Between a steering rack's inner ball joint and the joint on the wheel's steering arm, this rod passes the steering force. Measured from the inner ball, the outer ball lies 210.4 mm away. The inner joint ends in a male M14 thread from 52 to 91 mm; the outer joint's male M14 thread reaches back from 189 to 152 mm. A 7 mm jam nut goes on each. The length must adjust by a few millimetres to set the wheels. If a wheel jams against a kerb, the rod sees 3.8 kN in push or pull. It works in spray, and the yearly need is twenty.

Both joints bring male threads, so the rod is a sleeve with a female M14 at each end. I saw it from 22 x 5 mm tube in S355: the bore of 12 mm is already the tapping size for M14, and no drilling is needed.

At 112 mm length the inner thread enters by 25 mm and the outer by 26 mm, nearly twice the thread's diameter. The threads are cut 32 mm deep, so each joint can still be screwed in at least 4 mm further to shorten the link, until its jam nut reaches the end of the male thread.

Strength is ample. Over the thread, 226 mm2 of steel remain, and 3.8 kN makes 17 MPa. The joints' own M14 shanks are the slimmer part of the link. Zinc plating keeps the threads free, which paint would clog.

CAD program (FreeCAD, mm):

```python
"""Tie rod. z runs outward from the sleeve's inner end, which lies 66 mm from the inner ball."""

import FreeCAD as App
import Part
from FreeCAD import Vector
from math import hypot, radians, tan

WHEELBASE = 1060
TYRE_R = 270
ARM_TUBE = (22, 5)
LUG_T = 4.76
WAIST_Z = 400
NOSE_Y = 1165
KINGPIN_X = 380
CASTER = 4
ARM_END = 32
LINK_THREAD = (14, 32)
STEER_ARM = (40, 84)  # outward and forward; from the steering axis nearly in line with the middle of the rear axle
RACK_STOP = 38
HOUSING_L = 260
RACK_DEPTH = 40
RACK_BUSH = (24, 18, 28, 2)
GAITER_SPIGOT = (34, 20)
HOUSING_END = HOUSING_L / 2 + GAITER_SPIGOT[1]
RACK_L = 2 * (HOUSING_END + RACK_BUSH[3] + RACK_STOP)
INNER_BALL, TIE_START = 20, 66
RACK_Y = NOSE_Y - LUG_T / 2 - RACK_DEPTH
TIE_L = hypot(KINGPIN_X + STEER_ARM[0] - RACK_L / 2 - INNER_BALL,
              WHEELBASE + STEER_ARM[1] - (WAIST_Z - TYRE_R) * tan(radians(CASTER)) - RACK_Y)
TIE_SLEEVE_L = round(TIE_L - TIE_START - ARM_END)


def drum(d, z0, z1):
    return Part.makeCylinder(d / 2, z1 - z0, Vector(0, 0, z0))


def link_sleeve(length):
    sleeve = drum(ARM_TUBE[0], 0, length)
    sleeve = sleeve.cut(drum(ARM_TUBE[0] - 2 * ARM_TUBE[1], 0, length))
    sleeve = sleeve.cut(drum(LINK_THREAD[0], 0, LINK_THREAD[1]))
    return sleeve.cut(drum(LINK_THREAD[0], length - LINK_THREAD[1], length))


rod = link_sleeve(TIE_SLEEVE_L)

result = rod
Part.show(result)
```
